- Carries a satellite receiver with compass above a drone's canopy.
- Datum: centre of a flat round pad on the canopy, 32 mm across, z up, nose towards -y. The pad is cut into the canopy's slope: along its edge on the +x side the skin stands up to 2 mm above it.
- The pad has a 7 mm hole in its centre for a 3 mm cable, and 3.4 mm holes at (7.1, -7.1) and (-7.1, 7.1), where it is 3.5 mm thick.
- The receiver is 38 × 38 × 9 mm and weighs 25 g. Its cable leaves the middle of its underside. It must lie level, centred at (-14, -10), with its underside at z = 34.
- A round cover closes over it, with a spigot 65.6 mm across and 2 mm deep and a rim 70 mm across.
- Nothing magnetic near the compass.
- Rain, sun, airflow, vibration and knocks in handling; -20 to 55 °C.
- Yearly need: 120.

The receiver sits to one side of its foot, and its cable has to stay dry on the way down. That calls for a leaning, hollow stem. Powder printing in PA12 makes dish, stem and foot in one piece without supports, and nylon does not disturb the compass. Lacquer seals the pores.

Measured level, the stem is 15 mm thick with a 7 mm bore, which meets the pad's hole and opens in the dish's floor. The bore leans less than the stem, so on one side the wall thins from 4 mm at the foot to 1.6 mm under the dish. A 6 mm brace beside it stiffens the dish against knocks.

The dish is 70 mm across. Its rim has a 66 mm bore, so the cover's spigot enters with 0.2 mm of play all round for the bond.

The foot covers the pad but for 0.5 mm all round, and is 7.5 mm high. It is 31 mm across, as 32 mm would leave no play where the canopy's skin stands above the pad. Two 2.9 × 9.5 mm tapping screws come up from inside the canopy into 2.3 mm pilots. They are of A4 stainless steel, as hardened steel would disturb the compass. The pilots end 0.9 mm below the foot's upper face, so no screw hole is open to the rain from above. The foot is bonded to the pad with sealant, or rain would creep under it to the screw holes and the cable.

CAD program (FreeCAD, mm):

```python
"""Antenna mast."""

import FreeCAD as App
import Part
from FreeCAD import Vector

TAPPING_PILOT = 2.3
MAST_PAD = 32
PAD_PLAY = 0.5  # all round the foot, as the canopy's skin stands above the pad on one side
MAST_FOOT = 7.5
MAST_SCREWS = 20
DISH_AT = (-14, -10, 28)
DISH_D = 70
DISH_RISE = 8
DISH_RIM = 3
STEM_D, STEM_BORE, BRACE_D, BRACE_FOOT, BRACE_TOP = 15, 7, 6, (9, 8), (0, 3)
UP = Vector(0, 0, 1)


def turned(x, y, angle):
    return App.Rotation(UP, angle).multVec(Vector(x, y, 0))


MAST_HOLES = [turned(side * MAST_SCREWS / 2, 0, -45) for side in (1, -1)]


def rod(start, end, d):
    low = Part.Wire(Part.Circle(Vector(*start), UP, d / 2).toShape())
    high = Part.Wire(Part.Circle(Vector(*end), UP, d / 2).toShape())
    return Part.makeLoft([low, high], True)


DISH_FLOOR = DISH_RISE - 2

r, z = DISH_D / 2, DISH_AT[2]
points = [(0, 0), (STEM_D, 0), (r - 6, DISH_FLOOR - 2), (r, DISH_RISE), (r, DISH_RISE + DISH_RIM), (r - 2, DISH_RISE + DISH_RIM), (r - 2, DISH_RISE), (r - 7, DISH_FLOOR), (0, DISH_FLOOR)]
profile = [Vector(*DISH_AT) + Vector(x, 0, y) for x, y in points]
dish = Part.Face(Part.makePolygon(profile + profile[:1])).revolve(Vector(*DISH_AT), UP, 360)
foot, head = (0, 0, 0), (*DISH_AT[:2], z + 1)
stem, way = rod(foot, head, STEM_D), rod(foot, (*DISH_AT[:2], z + DISH_FLOOR), STEM_BORE)
brace = rod((*BRACE_FOOT, 1), (*BRACE_TOP, z + DISH_FLOOR - 1), BRACE_D)
pad = Part.makeCone(MAST_PAD / 2 - PAD_PLAY, MAST_PAD / 2 - 2, MAST_FOOT)

part = dish.multiFuse([pad, stem, brace]).removeSplitter()
part = part.cut(way)
for hole in MAST_HOLES:
    part = part.cut(Part.makeCylinder(TAPPING_PILOT / 2, MAST_FOOT - 0.9, hole))

result = part.removeSplitter()
Part.show(result)
```
